The electronics of an underwater vehicle sit in a dry cylindrical housing at 300 m, where seawater presses from outside with 3 MPa. This part is the housing's wall between two end pieces.

- Length between the end pieces' shoulders: 506 mm.
- Each end piece enters 32 mm with a 187.9 mm spigot. Its first 10.7 mm from the shoulder are 189.7 mm across.
- Two O-rings of 3.5 mm cord lie 14 to 27 mm from the shoulder, in grooves with a floor diameter of 182.5 mm. They must not be cut on entry.
- Six M5 threads round each spigot, 8 mm from the shoulder, equally spaced and in line with those at the other end. They are bare metal and take stainless steel screws.
- One of the two end pieces carries a zinc anode.
- Equipment plates 185 mm across slide through the inside.
- The housing slides through supports of 200.8 mm bore, so nothing may stand proud.
- Vehicles made a year: 40, with two of these in each.

Drawn 6061-T6 tube, 200 mm outside with a 7 mm wall, already has the 186 mm bore that the plates need. Only the ends are turned. Hard anodising protects it from the sea, but beside stainless screws the aluminium would pit wherever that layer is scratched. So the twelve countersinks are left bare and the screws are set in conductive paste, which bonds the tube to the zinc anode on its end piece.

Each seal bore is opened to 188 mm, enough to clean up the drawn surface. That squeezes the cord by 0.75 mm, about 21%. The wall there is 6 mm, with a hoop stress of 3 × 100 / 6 = 50 MPa. As an endless tube it would buckle at 2.2 × 69,000 × (7/200)³ = 6.5 MPa, over twice the load.

The first 11 mm are relieved to 189.8 mm, so the O-rings pass the screw holes without touching them. A ramp of about 20° then compresses them. The screws lie outside the seals and can't leak inward. Their heads are countersunk 0.3 mm under the surface, so the tube slides through its supports.

The part in CadQuery (millimetres):

```python
"""Centre tube. Its axis is z and its middle lies at z = 0, so the end pieces' shoulders lie at z = 253 and -253."""

import cadquery as cq

SIDES = (1, -1)  # the tube's ends, toward +z and -z
CLEAR = {3: 3.4, 4: 4.5, 5: 5.5, 6: 6.6, 8: 9}
SUNK_HEAD = 2.24  # an ISO 10642 head, in diameters
d, wall, screw, screws = 200, 7, 5, 6
CENTRE_TUBE = 506
SPIGOT = 32
RING_SCREW = 8
SEAT = 2
RELIEF = (0.9, 11, 2.5)  # depth, length and ramp of the mouth, in which the O-rings pass the screw holes untouched


def tube_mouth(end):
    """From a tube's end inward: the relief, a 20 deg lead-in, the seal bore."""
    seal_r = (d - 2 * wall + SEAT) / 2
    deep, long, ramp = RELIEF
    return [
        (seal_r + deep + 0.3, end),
        (seal_r + deep, end - 0.8),
        (seal_r + deep, end - long),
        (seal_r, end - long - ramp),
        (seal_r, end - SPIGOT - 2),
        (seal_r - SEAT / 2, end - SPIGOT - 3),
    ]


def flipped(section):
    return [(r, -z) for r, z in section[::-1]]


def sunk(m, depth, under=0.1):
    """A cutter along x for a countersunk screw whose head lies that far under the face at x = 0."""
    r = CLEAR[m] / 2
    sink = round(SUNK_HEAD * m + 2 * under, 2)
    return (
        cq.Workplane("XY")
        .polyline([(-depth - 1, 0), (-depth - 1, r), (r - sink / 2, r), (1, sink / 2 + 1), (1, 0)])
        .close()
        .revolve(360, (0, 0), (1, 0))
        .val()
    )


length = CENTRE_TUBE

mouth = [(d / 2, length / 2 - 0.5), (d / 2 - 0.5, length / 2), *tube_mouth(length / 2)]
result = (
    cq.Workplane("XZ")
    .polyline(mouth + flipped(mouth))
    .close()
    .revolve(360, (0, 0), (0, 1))
)

cutter = sunk(screw, wall, 0.3)
for s in SIDES:
    holes = (
        cq.Workplane("XY", origin=(0, 0, s * (length / 2 - RING_SCREW)))
        .polarArray(d / 2, 180 / screws, 360, screws)
        .eachpoint(lambda loc: cutter.moved(loc), True)
    )
    result = result.cut(holes)
```
